Ten test tubes stand in a rack's base, and this part keeps them upright. It sits on four posts and users press it on and pull it off by hand.

From the bench and the rack's centre: tubes are 13 to 16 mm across, two rows of five at 24 mm pitch, with their round ends at 5 mm. None may lean over 3°, and a 100 mm tube must show 20 mm above you. The posts can sway 0.5 mm.

Post tips are at 78 mm, at ±25 and ±59.5 mm. The posts are 5.5 mm PP, tapering by 0.5° a side over their last 13 mm. Each tip has two springy prongs with beads 5.8 mm across, 1.5 to 1.8 mm from the end. Release near 10 N a post, before the base does at 18 N.

Plan limit 145 x 75 mm; thickness limit 19 mm, for packing. Straight-opening tools; 50,000 yearly.

Lean and sway pull the hole size in opposite directions. At 18 mm, a 16 mm tube keeps 1 mm a side, twice the sway, while a 13 mm tube leans 2.2°, or 2.6° with the posts swayed. The deck is 2 mm thick and rests on the post tips, so its top is at 80 mm and a 100 mm tube shows 25 mm.

A skirt 11 mm deep and 2.5 mm thick stiffens the deck and gives room for four blind bores, 9 mm deep, in sockets merged into its corners. At each bore's floor the beads pass a 5.41 mm lip into a 5.68 mm groove. Its gentle 25° flank should let go at about 10 N, to be tested.

I injection mould it in HDPE, which is soft enough for the grooves to strip off plain core pins. The holes widen upward by 1.5° so that the cavity lifts straight off.

The part in build123d (millimetres):

```python
"""Top plate, centred on the rack; z = 0 is the skirt's lower edge, 69 mm above the bench."""

from math import radians, tan
from build123d import *

WALL = 2  # decks
DRAFT, BOSS_DRAFT = 1.5, 0.5
EDGE_R, MOUTH_R = 0.8, 0.5
INSIDE_R = 0.5
MARK_DEPTH = 0.1
ROWS, COLUMNS, PITCH = 2, 5, 24
HOLE_D = 18
POST_SPAN_X, POST_SPAN_Y = 50, 119
POST_D = 5.5
BEAD_LAND = 0.3
BEAD_Z = 1.5
PLAY = 0.05  # a side, all along the bore
END_PLAY = 0.1  # behind the beads, so that they drop in before the post lands
STRIP = 0.05  # the groove's depth over its radius: as much as HDPE strips off a core pin
BASE_CATCH, TOP_CATCH = 45, 25  # the grooves' flanks, in degrees: the top lets go first
LEAD_IN = 0.5
SOCKET_D, SOCKET_BLEND_R = 9, 0.8
BOSS_BORE_L = 13
TOP_W, TOP_L, TOP_H, TOP_R = 60, 128, 11, 4.5
TOP_SKIRT = 2.5
SOCKET_BORE_L = TOP_H - WALL
DENT_D, DENT_DEPTH = 4, 0.4
GATE_AT = (0, -1.5 * PITCH)
GATE_D, GATE_WELL_D = 3, 6
PLACES = GridLocations(PITCH, PITCH, ROWS, COLUMNS).locations
CORNERS = GridLocations(POST_SPAN_X, POST_SPAN_Y, 2, 2).locations


def end_r(z):
    """A post's radius at z from its tip: its ends taper with the draft of the bores"""
    return POST_D / 2 - (BOSS_BORE_L - z) * tan(radians(BOSS_DRAFT))


GROOVE_Z = BEAD_Z + BEAD_LAND + END_PLAY
LIP_R = end_r(GROOVE_Z) + PLAY
GROOVE_R = LIP_R * (1 + STRIP)
BASE_FLANK, TOP_FLANK = ((GROOVE_R - LIP_R) / tan(radians(catch)) for catch in (BASE_CATCH, TOP_CATCH))


def post_bore(depth, flank):
    """The room for a post's end, floor at z = 0: the groove, its flank, the drafted seat and a lead-in."""
    mouth_r = end_r(depth - LEAD_IN) + PLAY
    with BuildPart() as bore:
        with BuildSketch(Plane.XZ):
            Polygon((0, 0), (GROOVE_R, 0), (GROOVE_R, GROOVE_Z), (LIP_R, GROOVE_Z + flank),
                    (mouth_r, depth - LEAD_IN), (mouth_r + LEAD_IN, depth), (0, depth), align=None)
        revolve(axis=Axis.Z)
        fillet(bore.edges().sort_by(Axis.Z)[0], INSIDE_R)
    return bore.part


bore = post_bore(SOCKET_BORE_L, TOP_FLANK)
deck = Plane.XY.offset(TOP_H)
dent_r = (DENT_D**2 / 4 + DENT_DEPTH**2) / (2 * DENT_DEPTH)
with BuildPart() as top:
    # Deck and skirt
    with BuildSketch():
        RectangleRounded(TOP_W, TOP_L, TOP_R)
    extrude(amount=TOP_H, taper=DRAFT)
    fillet(top.edges().group_by(Axis.Z)[-1], EDGE_R)

    # Hollow underside, which leaves a socket blended into each corner
    with BuildSketch():
        RectangleRounded(TOP_W - 2 * TOP_SKIRT, TOP_L - 2 * TOP_SKIRT, TOP_R - TOP_SKIRT)
        with Locations(CORNERS):
            Circle(SOCKET_D / 2, mode=Mode.SUBTRACT)
        offset(amount=-SOCKET_BLEND_R)
        offset(amount=SOCKET_BLEND_R)
    extrude(amount=TOP_H - WALL, taper=DRAFT, mode=Mode.SUBTRACT)
    fillet(top.edges(Select.LAST).group_by(Axis.Z)[-1], INSIDE_R)

    # Tube holes with a rounded mouth
    with BuildSketch(deck.offset(-WALL)):
        with Locations(PLACES):
            Circle(HOLE_D / 2)
    extrude(amount=WALL, taper=-DRAFT, mode=Mode.SUBTRACT)
    fillet(top.edges(Select.LAST).group_by(Axis.Z)[-1], MOUTH_R)

    # Blind bores for the posts
    with Locations([Pos(Z=SOCKET_BORE_L) * corner for corner in CORNERS]):
        add(bore, rotation=(180, 0, 0), mode=Mode.SUBTRACT)

    # A dent over each post
    with Locations([Pos(Z=TOP_H - DENT_DEPTH + dent_r) * corner for corner in CORNERS]):
        Sphere(dent_r, mode=Mode.SUBTRACT)

    # Ring round the gate scar
    with BuildSketch(deck):
        with Locations(GATE_AT):
            Circle(GATE_WELL_D / 2)
            Circle(GATE_D / 2, mode=Mode.SUBTRACT)
    extrude(amount=-MARK_DEPTH, mode=Mode.SUBTRACT)

result = top.part
```
